This is the turning outer tube of a conveyor drum motor, and the belt runs directly on it. All depths are from the tube's own ends.

- End housings with 77.08 mm skirts are pressed 21 mm into each end, up to shoulders 402 mm apart.
- Each skirt carries an O-ring of 1.5 mm section in a groove of 74.5 mm diameter, 2.5 to 4.5 mm deep in the tube.
- At the gear end, a loose ring with a flange 76.8 mm across and 3 mm thick must be stopped from moving further inward. The flange's inner face lies 58.25 mm deep.
- A fixed motor 74 mm across stands inside.
- The belt is 360 mm wide and has no guide strip, so the drum must centre it. Diameter limit: 90 mm.
- Belt load is 2,300 N; torque reaches 9.4 N·m in a jam.
- It is hosed down with detergent.
- 10,000 a year.

Hosing and belt wear rule out a painted surface, so the tube is stainless 304. Cold-drawn tube of 83 × 3.5 mm already has a 76 mm bore, which clears the motor by 1 mm all round, so only the ends need boring.

The outside is turned to 81.5 mm over the middle third and tapers to 80 mm at the ends. That crown draws a plain belt to the middle.

Both seats are 77 mm, giving 0.08 mm of press on the skirts. The plain end's seat is 22 mm deep, 1 mm more than the skirt. The gear end's runs to 58.5 mm, where its step stops the loose flange with 0.25 mm to spare. A lead-in opening to 78 mm guides the O-rings in.

Even with all 2,300 N at the middle of a 372 mm bearing span, bending is 214 N·m. Over 12,960 mm³ that is 16.5 MPa.

The part in FreeCAD (millimetres):

```python
"""Shell. z = 0 is the middle of the tube's length; the gear end is at -z."""

import FreeCAD as App
import Part
from FreeCAD import Vector

CROWN_D, END_D, WIDTH, RIM = 81.5, 80, 412, 5
SHELL_L = WIDTH - 2 * RIM
SHELL_BORE = 76
SHELL_SEAT = 77
SHELL_SEAT_L = 22
HOUSING_L = 26
SEAT_L = 24
COLLAR = 2
SHIM = 0.5
FACE = 8
THRUST, FLOAT = 0.5, 0.25  # how far the gear wheels' hubs stand proud of their teeth; the gap beside them, and between the loose flange and its step
PLANET_2_L = FACE + 2 * THRUST
RING_2_FLANGE = 3
POST_H = 2 * (PLANET_2_L + FLOAT)
FACE_Y = WIDTH / 2
GEAR_SHAFT_Y = -FACE_Y + HOUSING_L + SHIM
PLATE_Y = GEAR_SHAFT_Y + COLLAR + SEAT_L
RING_2_Y = PLATE_Y + POST_H / 2  # the middle of the loose ring's flange, from the tube's middle
RING_SEAT_L = SHELL_L / 2 + RING_2_Y + RING_2_FLANGE / 2 + FLOAT


def section(*points):
    """Half section to revolve about z, from (radius, z) corners."""
    corners = [Vector(r, 0, z) for r, z in points]
    return Part.Face(Part.makePolygon(corners + corners[:1]))


def shell_half(seat_length):
    """From the straight middle third down the taper, round the end, and in along the O-ring's lead-in and the seat."""
    end, seat = SHELL_L / 2, SHELL_L / 2 - seat_length
    return [(CROWN_D / 2, SHELL_L / 6), (END_D / 2, end - 0.3), (END_D / 2 - 0.3, end), (SHELL_SEAT / 2 + 0.5, end),
            (SHELL_SEAT / 2, end - 1.9), (SHELL_SEAT / 2, seat), (SHELL_BORE / 2, seat)]


SHELL_ENDS = shell_half(SHELL_SEAT_L), [(r, -z) for r, z in shell_half(RING_SEAT_L)]

shell = section(*SHELL_ENDS[0], *SHELL_ENDS[1][::-1]).revolve(Vector(0, 0, 0), Vector(0, 0, 1), 360)

result = shell
Part.show(result)
```
